Forty times a year we need the block that gives an underwater vehicle about 40 N of lift at down to 350 m, centred forward and to the left, where sonar and gripper weigh; it rests on a deck (z = 0, x right as seen from ahead, y rearward from the middle) between side plates at x = ±190 that end at z = 92. It is held by M5 screws from below at x = ±82, y = -45 and 150, and must clear a 110 mm hull along y with its axis at z = 8, the hull's 120 mm lips (y = -199 to -182 and 143 to 164), the 92 mm dome ahead of it, which reaches y = -242, the cables behind it, its 3.8 mm straps at y = -166 and 102 with ears out to x = ±69.5, and four upright thrusters, 97 mm across, at x = ±140, y = ±107. Across y = 0 run two beams, 18 mm wide with 84 mm heads at the side plates and tops at z = 25.5, and above them a lifting plate, 172 x 44 mm, stays reachable from above. Screw heads up to 2.2 mm high stand on the deck, round x = ±132, y = ±214 and round x = ±81.5, y = -153 and 89.

Lift at 350 m calls for a foam that doesn't crush, so I take rigid PVC buoyancy foam of 0.31 g/cm³. About 5.8 litres lift 5.8 x (1.025 - 0.31) = 4.1 kg, or 41 N. The block is routed, underside first, and sealed with epoxy paint.

It is 372 mm wide, 4 mm clear of each side plate, and 90 high, just below their tops. Round bays of 52 mm radius leave 3.5 mm round the thrusters. A tunnel of 61 mm radius clears the hull by 6, its straps' bands by 2 and its front lip by only 1, less the paint, and a 178 x 50 window leaves 3 mm round the lifting plate.

Flooded rooms in the underside set the lift and its place. They lie from the beams to the tail, reach further on the right, and leave a 14 mm roof, thinner toward the tail. Their air leaves through the window and the rear notch. Foam holds no thread, so the screws go into potted inserts, 10 mm across and 20 long.

The model, in CadQuery:

```python
"""Float. The underside lies on z = 0."""

from math import sin, sqrt, tan
import cadquery as cq

SHEET = 15  # side plates, decks and beams
INSIDE = 190  # from the middle to each side plate
UPPER_DECK_Z = 179
BEAM_Z = 204.5
UPPER_TOP = UPPER_DECK_Z + SHEET
BEAM_TOP = BEAM_Z + SHEET
BEAM_W = 18
BEAM_HEAD = (12, 84)
FLOAT_HALF, FLOAT_T, FLOAT_EDGE_R = 186, 90, 5
CROWN = [(-276, 0), (276, 0), (276, 48), (214, FLOAT_T, 50), (-168, FLOAT_T, 80), (-246, 55, 90)]  # seen from the side
SHOULDER_Z, SHOULDER_X, SHOULDER_R = 45, 152, 16  # the chamfer along each side
NOSE_NOTCH, TAIL_NOTCH = [(69, -190, 11), (123, -258, 22)], [(68, 180, 11), (68, 254, 12)]
BAY_R, BAY_LIP_R, FLOAT_CORNER_R = 52, 8, 10
FLOAT_WINDOW = (178, 50, 10.5)
ARCH_R, ARCH_FLARE = 61, 10
FLOAT_SCREWS = [(x, y) for x in (-82, 82) for y in (-45, 150)]
FLOAT_INSERT_D, FLOAT_INSERT_L = 10, 20
STRAP_POCKET, HEAD_POCKET, BEAM_GAP, POCKET_R = (146, 24, 23), (30, 3), 3, 6.5  # reliefs in the underside
TAIL_ROOM_FRONT, TAIL_ROOM = 169, [(172, 244, 52), (158, 234, 64), (146, 218, 76)]  # half width, rear and height of its three steps; it floods and vents through the notch
WAIST_HALF, WAIST_FRONT, WAIST_H = 78, -5, TAIL_ROOM[-1][2]  # it vents through the window and the notch
WAIST_ROOM = [(WAIST_HALF, 126, 20), (66, 138, 20), (66, 195, 13)]  # right half, past the rear inserts
WAIST_WING = [(-WAIST_HALF, WAIST_FRONT, 13), (146, WAIST_FRONT, 13), (146, 45, 13), (110, 45, 40), (WAIST_HALF, 80, 40)]  # on the right only
VERTICAL_Y = 107
LEVEL_X = 132
LEVEL_Y = 214
FOOT_X = 50
VERTICAL_X = INSIDE - FOOT_X
MAIN = dict(tube=110, mouth=104.5, seat=103, lip=120, circle=111, bore=80, seal=88, length=325, front=-182, z=202, locks=(90, 210, 330), lock=8)
CLAMP_T = 12
MAIN_CLAMPS_Y = (-166, 102)
LUG_T = 14
LUG_SCREWS_X = (77, 86)


def outline(corners, plane="XY", origin=(0, 0, 0)):
    """A closed wire through corners (u, v, radius)."""
    points = [cq.Vector(c[0], c[1]) for c in corners]
    wire, last = cq.Workplane(plane, origin=origin), None
    for k, corner in enumerate(corners):
        here, r = points[k], corner[2] if len(corner) > 2 else 0
        a, b = (points[k - 1] - here).normalized(), (points[(k + 1) % len(points)] - here).normalized()
        half = a.getAngle(b) / 2
        start = here + a * (r / tan(half)) if r else here
        if last is None:
            wire = wire.moveTo(start.x, start.y)
        elif (start - last).Length > 1e-6:
            wire = wire.lineTo(start.x, start.y)
        last = start
        if r:
            middle = here + (a + b).normalized() * (r / sin(half) - r)
            last = here + b * (r / tan(half))
            wire = wire.threePointArc((middle.x, middle.y), (last.x, last.y))
    return wire.close()


def both_sides(half):
    return [*half, *((-c[0], *c[1:]) for c in reversed(half))]


LUGS_Y = [y - copy * (CLAMP_T + LUG_T) / 2 for y, copy in zip(MAIN_CLAMPS_Y, (-1, 1))]


def float_plan(height):
    """The float seen from above, with its thruster bays and the window for the lifting plate."""
    bays = [c for y in (-VERTICAL_Y, VERTICAL_Y) for c in ((FLOAT_HALF, y - BAY_R, BAY_LIP_R), (VERTICAL_X - BAY_R, y - BAY_R, BAY_R), (VERTICAL_X - BAY_R, y + BAY_R, BAY_R), (FLOAT_HALF, y + BAY_R, BAY_LIP_R))]
    half = [*NOSE_NOTCH, (FLOAT_HALF, NOSE_NOTCH[1][1], FLOAT_CORNER_R), *bays, (FLOAT_HALF, TAIL_NOTCH[1][1], FLOAT_CORNER_R), *reversed(TAIL_NOTCH)]
    length, width, r = FLOAT_WINDOW
    window = cq.Workplane("XY").rect(length, width).extrude(height).edges("|Z").fillet(r)
    return outline(both_sides(half)).extrude(height).cut(window)


def float_crown():
    """The sloping nose and tail and the chamfered shoulders, blended into each other."""
    slope = (FLOAT_T - SHOULDER_Z) / (FLOAT_HALF - SHOULDER_X)
    shoulders = outline(both_sides([(FLOAT_HALF + SHOULDER_Z / slope, 0), (SHOULDER_X - FLOAT_T / slope, 2 * FLOAT_T)]), "XZ", (0, 400, 0)).extrude(800)
    return (
        outline(CROWN, "YZ", (-2 * FLOAT_HALF, 0, 0))
        .extrude(4 * FLOAT_HALF)
        .intersect(shoulders)
        .edges()
        .filter(lambda e: abs(e.Center().x) > SHOULDER_X - 1 and e.Center().z > 1 and e.BoundingBox().ylen > 1)
        .fillet(SHOULDER_R)
    )


def float_body():
    """The float before its underside is hollowed."""
    return (
        float_plan(FLOAT_T + 1)
        .intersect(float_crown())
        .faces()
        .filter(lambda f: f.BoundingBox().zmin < 0.01 and f.BoundingBox().zlen > 1)
        .edges()
        .filter(lambda e: e.BoundingBox().zmin > 1)
        .fillet(FLOAT_EDGE_R)
    )


ARCH_Z = MAIN["z"] - UPPER_TOP
HEAD_POCKETS = [*((s * LEVEL_X, -LEVEL_Y) for s in (-1, 1)), *((s * sum(LUG_SCREWS_X) / 2, y) for s in (-1, 1) for y in LUGS_Y)]


def float_arch():
    """The tunnel over the hull, flared at the underside."""
    reach = ARCH_R + ARCH_FLARE
    flare_x = sqrt(reach**2 - (ARCH_FLARE - ARCH_Z) ** 2)
    x, z = flare_x * ARCH_R / reach, ARCH_Z + (ARCH_FLARE - ARCH_Z) * ARCH_R / reach  # where the flare meets the arch
    return (
        cq.Workplane("XZ", origin=(0, 400, 0))
        .moveTo(2 * ARCH_R, -2 * ARCH_R)
        .lineTo(2 * ARCH_R, 0)
        .lineTo(flare_x, 0)
        .tangentArcPoint((x, z), relative=False)
        .threePointArc((0, ARCH_Z + ARCH_R), (-x, z))
        .tangentArcPoint((-flare_x, 0), relative=False)
        .lineTo(-2 * ARCH_R, 0)
        .lineTo(-2 * ARCH_R, -2 * ARCH_R)
        .close()
        .extrude(800)
    )


def float_pockets():
    """The outline and depth of each room in the underside: for the tail, the waist, the beams, the front strap and the screws' heads."""
    stem, neck, wide, out = BEAM_W / 2 + BEAM_GAP, INSIDE - BEAM_HEAD[0] - 2 * BEAM_GAP, BEAM_HEAD[1] / 2 + BEAM_GAP, FLOAT_HALF + 2 * POCKET_R
    tail = [(outline(both_sides([(x, y, 2 * POCKET_R) for y in (TAIL_ROOM_FRONT, rear)])), height) for x, rear, height in TAIL_ROOM]
    beams = outline(both_sides([(neck, -stem, POCKET_R), (neck, -wide, POCKET_R), (out, -wide, POCKET_R), (out, wide, POCKET_R), (neck, wide, POCKET_R), (neck, stem, POCKET_R)]))
    waist = outline([*both_sides(WAIST_ROOM), *WAIST_WING])
    strap = outline(both_sides([(STRAP_POCKET[0] / 2, MAIN_CLAMPS_Y[0] + s * STRAP_POCKET[1] / 2, POCKET_R) for s in (-1, 1)]))
    heads = cq.Workplane("XY").pushPoints(HEAD_POCKETS).circle(HEAD_POCKET[0] / 2)
    return [*tail, (waist, WAIST_H), (beams, BEAM_TOP + BEAM_GAP - UPPER_TOP), (strap, STRAP_POCKET[2]), (heads, HEAD_POCKET[1])]


FLOAT_INSERT_HOLE = FLOAT_INSERT_D + 0.2

foam = float_body().cut(float_arch())
for room, depth in float_pockets():
    foam = foam.cut(room.extrude(depth))
inserts = cq.Workplane("XY").pushPoints(FLOAT_SCREWS).circle(FLOAT_INSERT_HOLE / 2).extrude(FLOAT_INSERT_L)

result = foam.cut(inserts)
```
